Needed: 600 a year of the fixed core of a drone motor, which holds the stator outside and two bearings inside. z counts up from the middle of the motor base.

- Base: web top at z = 1.5, with a 28 mm centring bore. Four M3 screws come up through it at radius 18 mm, on the diagonals, with tips at z = 6.
- Cooling air rises through four slots between the screws, 5.4 mm wide and 36 degrees between the centres of their round ends, also at radius 18 mm.
- Bearings: 15 x 24 x 5 mm, at z = 6 to 11 and 19.5 to 24.5. A spring 0.8 mm high preloads the upper one. Outer rings slide into place and are then glued.
- A 24.01 mm register of the motor below enters the lower bearing's bore up to z = 4.5 and must line up with it.
- Stator: bore 45 mm, z = 10.3 to 22.2, with an inward key 3 mm wide and 1 mm deep on the side away from the arm.
- The turning bell's underside is at z = 25.2.
- Loads: 60 N up through the lower bearing; 8 N m of tilt from the turning shaft; 2.2 N m from the stator.

Everything here depends on three diameters sharing one axis, so both bearing seats and the pilot are turned in one chucking, from 6061-T6. The seats are 24.02 mm: the outer rings can slide, and the register enters with 0.01 mm of play.

A shoulder between the bearings takes the lift directly from the lower outer ring, at z = 11. Its upper side, at 18.7, carries the preload spring. The bearing tube's 1.6 mm wall takes the tilt: 8 N m on about 780 mm³, 10 MPa.

The stator sits on a thin outer wall, 44.94 mm across, against a step at z = 10.3. The bond is lightly loaded: 2.2 N m at 22.5 mm is 98 N on about 1,680 mm², 0.06 MPa. So 1.2 mm of wall is enough, and the space between wall and tube stays open for air. A 3.2 mm slot through the wall takes the key.

The floor is 4.5 mm thick, which gives the M3 screws one and a half diameters of thread. The four air slots are milled through it to match the base.

The model, in CadQuery:

```python
"""Upper stator carrier."""

import math

import cadquery as cq

BREAK = 0.3  # lead-in chamfers
FIT = 0.03  # clearance, off the pilot's diameter and off the radius of the glued stator seat
DIAGONALS = (45, 135, 225, 315)
WEB_Z = 1.5
PILOT_D = 28
CARRIER_SCREW_R, VENT_W, VENT_ARC = 18, 5.4, 36  # screws and air slots through web and carriers
STATOR_BORE = 45
STATOR_Z0 = 10.3
SHEET = 0.35
SHEETS = 34
STATOR_Z1 = STATOR_Z0 + SHEET * SHEETS
KEY_W = 3
CARRIER_R, CARRIER_WALL, CARRIER_FLOOR, CARRIER_TOP, TUBE_WALL = 23.5, 1.2, 6, 24.3, 1.6
UPPER_BEARING = (15, 24, 5)
INNER_BEARING_Z, OUTER_BEARING_Z, WAVE_H, SHOULDER = 6, 19.5, 0.8, 1.5
SEAT_PLAY = 0.02  # the outer rings slide to their preload, then retaining compound locks them
REGISTER_Z, REGISTER_BORE, REGISTER_PLAY = 4.5, 20.5, 0.01  # the carrier of the motor below is centred in the very bore that holds this one's lower bearing


def chamfered(points):
    """The outline with a chamfer at each point that has a third number."""
    out = []
    for before, point, after in zip([points[-1], *points], points, [*points[1:], points[0]]):
        here = cq.Vector(*point[:2])
        out += [(here + (cq.Vector(*p[:2]) - here).normalized() * point[2]).toTuple()[:2] for p in (before, after)] if len(point) > 2 else [point]
    return out


def half_section(points):
    """Sketch of a turned piece through (radius, height) points."""
    return cq.Workplane("XZ").polyline(chamfered(points)).close()


def vent_slots():
    inner, outer = CARRIER_SCREW_R - VENT_W / 2, CARRIER_SCREW_R + VENT_W / 2
    c, s = math.cos(math.radians(VENT_ARC / 2)), math.sin(math.radians(VENT_ARC / 2))
    slot = (
        cq.Workplane("XY")
        .moveTo(outer * c, -outer * s)
        .threePointArc((outer, 0), (outer * c, outer * s))
        .tangentArcPoint((inner * c, inner * s), relative=False)
        .threePointArc((inner, 0), (inner * c, -inner * s))
        .tangentArcPoint((outer * c, -outer * s), relative=False)
        .close()
        .extrude(CARRIER_FLOOR)
    )
    slots = cq.Workplane("XY")
    for angle in DIAGONALS:
        slots = slots.add(slot.rotate((0, 0, 0), (0, 0, 1), angle + 45))
    return slots.combine()


def carrier_outside(bearing):
    """The upper carrier has a pilot for the base; the lower one has a register that reaches through the base into the upper one."""
    pilot, end = ((PILOT_D - FIT) / 2, 0.2) if bearing == UPPER_BEARING else ((UPPER_BEARING[1] + SEAT_PLAY - REGISTER_PLAY) / 2, -REGISTER_Z)
    seat = (STATOR_BORE - 2 * FIT) / 2
    return [(pilot, end, BREAK), (pilot, WEB_Z), (CARRIER_R, WEB_Z, BREAK), (CARRIER_R, STATOR_Z0), (seat, STATOR_Z0), (seat, STATOR_Z1, BREAK)]


def carrier_mouth(bearing):
    """The inside, from the inner bearing's seat to the end of the pilot or register."""
    mouth = [((bearing[1] + SEAT_PLAY) / 2, 0.2, BREAK)]
    return mouth if bearing == UPPER_BEARING else [*mouth, (REGISTER_BORE / 2, 0.2), (REGISTER_BORE / 2, -REGISTER_Z)]


def carrier_shoulder(bearing):
    """The step between the bearings; the wave washer lies on its upper side in both motors."""
    low, high = INNER_BEARING_Z + bearing[2], OUTER_BEARING_Z
    return (low, high - WAVE_H) if bearing == UPPER_BEARING else (low + WAVE_H, high)


bearing = UPPER_BEARING
screw_hole = 3

seat, wall, (low, high) = (bearing[1] + SEAT_PLAY) / 2, STATOR_BORE / 2 - CARRIER_WALL, carrier_shoulder(bearing)
carrier = half_section([*carrier_outside(bearing), (wall, STATOR_Z1), (wall, CARRIER_FLOOR), (seat + TUBE_WALL, CARRIER_FLOOR), (seat + TUBE_WALL, CARRIER_TOP),
                        (seat, CARRIER_TOP, BREAK), (seat, high), (seat - SHOULDER, high), (seat - SHOULDER, low), (seat, low), *carrier_mouth(bearing)]).revolve(360, (0, 0, 0), (0, 1, 0))
screws = cq.Workplane("XY").polarArray(CARRIER_SCREW_R, 45, 360, 4).circle(screw_hole / 2).extrude(CARRIER_FLOOR)
key = (
    cq.Workplane("XY", origin=(0, 0, STATOR_Z0))
    .center(0, -STATOR_BORE / 2)
    .rect(KEY_W + 0.2, 4)
    .extrude(STATOR_Z1 - STATOR_Z0)
)

result = carrier.cut(vent_slots()).cut(screws).cut(key)
```
